Between each screw of a chain binder and its grab hook sits one link, which lets the hook swing to follow the chain.

- Screw's eye: a closed ring of 19 mm round section with a 25 mm hole.
- Hook's eye: closed, 20 mm thick, with a 20 mm hole flared toward both faces and a 13 mm rim.
- Screw and hook are 42CrMo4, to be used at about 38 HRC and zinc plated.
- Both must swing freely in the link, and neither may ever come off.
- Pull 40.9 kN from eye to eye; no yielding at 1.5 times. Every finished binder is proof loaded at twice, 81.8 kN, and its links must keep their shape.
- Keep it short, since two of them add to the closed length of the binder.
- Used outdoors in road salt. Two to a binder: 60,000 a year.

Both neighbours are closed eyes, so the link has to be closed in place. One annealed bar is bent through both eyes, preheated and flash butt welded. A single weld is enough, and it sits halfway along a straight side, where electrodes reach and away from the highly bent crowns. The trimmed weld swells to 18.5 mm.

The 18 mm bar passes the hook's 20 mm hole with 2 mm to spare. Bent to a 21 mm centreline radius, it leaves 24 mm inside, which takes the 20 mm hook and the 19 mm ring. The link is 98 mm long and 62 mm inside, so the ring and the hook's rim leave 30 mm free.

The steel is 42CrMo4 like its neighbours, because the welded set can only be hardened, tempered and plated as one. Direct pull is 40,900 / (2 × 254 mm²) = 80 MPa. Bending at the crowns governs, at an estimated 866 MPa at 1.5 times the load, still to be tested. The proof load raises that to 1,155 MPa. At 38 HRC the steel yields at about 1,050 MPa, so the skin of the crowns may yield a little. The section as a whole holds: the moment there is 661 N·m, and to yield right through it would take 18³ / 6 × 1,050 N·mm = 1,020 N·m. This too is still to be tested.

The part in OpenSCAD (millimetres):

```openscad
// Link.

$fn = 96;

link_l = 98;
link_bar = 18;
link_r = 21;  // bend radius
link_leg = (link_l - link_bar) / 2 - link_r;

// the trimmed upset and the line round it; the length that it takes from the bar is left out
weld_d = 18.5;
weld_l = 16;
weld_seam = 0.4;

module bend() {
    translate([0, 0, link_leg])
        rotate([90, 0, 0])
            rotate_extrude(angle = 180)
                translate([link_r, 0])
                    circle(d = link_bar);
}

module plain_leg() {
    cylinder(d = link_bar, h = 2 * link_leg, center = true);
}

module welded_leg() {
    rotate_extrude()
        polygon([
            [0, -link_leg],
            [link_bar / 2, -link_leg],
            [link_bar / 2, -weld_l / 2],
            [weld_d / 2, -weld_seam / 2],
            [link_bar / 2, 0],
            [weld_d / 2, weld_seam / 2],
            [link_bar / 2, weld_l / 2],
            [link_bar / 2, link_leg],
            [0, link_leg]
        ]);
}

module link() {
    union() {
        translate([-link_r, 0, 0]) plain_leg();
        translate([link_r, 0, 0]) welded_leg();
        bend();
        mirror([0, 0, 1]) bend();
    }
}

link();
```
